One shaft carries a frameless motor's rotor and links it to a reducer, a brake and an encoder. Heights run upward from the mounting flange's lower joint face.

- Reducer's input gear: bore 19 mm, −42 to −10, with a 6 mm keyway; an M6 screw through its floor holds it from below.
- Lip seal for a 20 mm shaft: −4 to 3.
- Bearing 6204 (bore 20): 6 to 20.
- Rotor ring: bore 72 mm, 30 to 80, bonded.
- Bearing 6202 (bore 15): 105 to 116.
- Brake hub: bore 12 mm, 127 to 150, with a 4 mm keyway, bonded.
- Encoder hub: bore 8 mm, 161 to 174.
- Torque: 8.3 N m peak at the gear, 9 N m at the brake; 2,420 rpm.
- The rotor and upper parts go on from above, the lower bearing from below.
- 120 a year.

Seven neighbours sit on one axis, so runout between them matters most. One piece turned from C45 bar, with both bearing seats ground, keeps them true. A separate rotor hub would add a joint.

The diameters fall away from the 72 mm rotor seat in both directions, so each part slides over the smaller steps to its place. A 76 mm collar, 3 mm thick, stops the rotor at height 30. A 26 mm shoulder below it seats the lower bearing.

The 20 mm diameter continues down past the bearing, so the seal runs on ground steel. Plain C45 would be too soft there: it has about 200 HB, and a lip at 2.5 m/s needs about 45 HRC, or it wears a groove and lets grease through. So the seal's track is induction-hardened from −6 to 5, to at least 45 HRC, ahead of the grinding, which trues what the heat has moved. Below it the shaft is 19 mm, with a keyseat and an M6 thread in its end for the gear.

The brake's seat is the weakest place. Its 2.5 mm keyseat leaves about 9.5 mm of the 12: 16 x 9,000 / (π x 9.5³) = 53 MPa, which C45 carries easily.

CAD program (CadQuery, mm):

```python
"""Elbow rotor shaft."""

import math
import cadquery as cq

PITCH = {3: 0.5, 4: 0.7, 5: 0.8, 6: 1, 8: 1.25, 10: 1.5, 12: 1.75}  # ISO 261 coarse
TIGHT = 0.005  # on the radius of a ground shaft under a bearing, k5
BOND = 0.025  # glue line of a stator, rotor, hub or bearing ring
LEAD = 0.8  # lead-in chamfer

ADAPTER_T = 10
STATOR_Z = 20
STACK = 50
ELBOW_ROTOR_Z = ADAPTER_T + STATOR_Z
# The seal's track, from -6 to 5, is induction-hardened to at least 45 HRC, then ground.
ELBOW_SHAFT_SECTION = [(0, -42), (9.5 - 0.01, -42, LEAD), (9.5 - 0.01, -7), (10 + TIGHT, -7, 0.25), (10 + TIGHT, 20), (13, 20), (13, 27), (38, 27),
                       (38, ELBOW_ROTOR_Z), (36 - BOND, ELBOW_ROTOR_Z), (36 - BOND, ELBOW_ROTOR_Z + STACK, LEAD),
                       (10, ELBOW_ROTOR_Z + STACK), (10, 105), (7.5 + TIGHT, 105), (7.5 + TIGHT, 117, 0.4), (6 - BOND, 117), (6 - BOND, 158, 0.4),
                       (4, 158), (4, 173, 0.4), (0, 173)]
ELBOW_KEY = (6, 6, 22, 3.5)  # DIN 6885
ELBOW_KEY_Z = -27
BRAKE_KEY = (4, 4, 20, 2.5)
BRAKE_KEY_Z = 138.5


def broken(corners):
    """An outline with each corner (a, b, chamfer) broken."""
    out = []
    for before, (a, b, *size), after in zip(corners[-1:] + corners[:-1], corners, corners[1:] + corners[:1]):
        for other in (before, after) if size else ():
            step = size[0] / math.hypot(other[0] - a, other[1] - b)
            out.append((a + (other[0] - a) * step, b + (other[1] - b) * step))
        out += [] if size else [(a, b)]
    return out


def tapped(body, face, m, depth):
    """A blind thread, its core drilled two pitches deeper."""
    body = body.faces(face).workplane(origin=(0, 0, 0)).hole(m, depth)
    return body.faces(face).workplane(origin=(0, 0, 0)).hole(round(m - PITCH[m], 1), depth + 2 * PITCH[m])


def keyseat(key, radius, z):
    plane = cq.Plane(origin=(radius - key[3], 0, z), xDir=(0, 0, 1), normal=(1, 0, 0))
    return cq.Workplane(plane).slot2D(key[2], key[0]).extrude(key[3])


shaft = (
    cq.Workplane("XZ")
    .polyline(broken(ELBOW_SHAFT_SECTION))
    .close()
    .revolve(360, (0, 0, 0), (0, 1, 0))
    .cut(keyseat(ELBOW_KEY, 9.5, ELBOW_KEY_Z))
    .cut(keyseat(BRAKE_KEY, 6, BRAKE_KEY_Z))
)
shaft = tapped(shaft, "<Z", 6, 14)

result = shaft
```
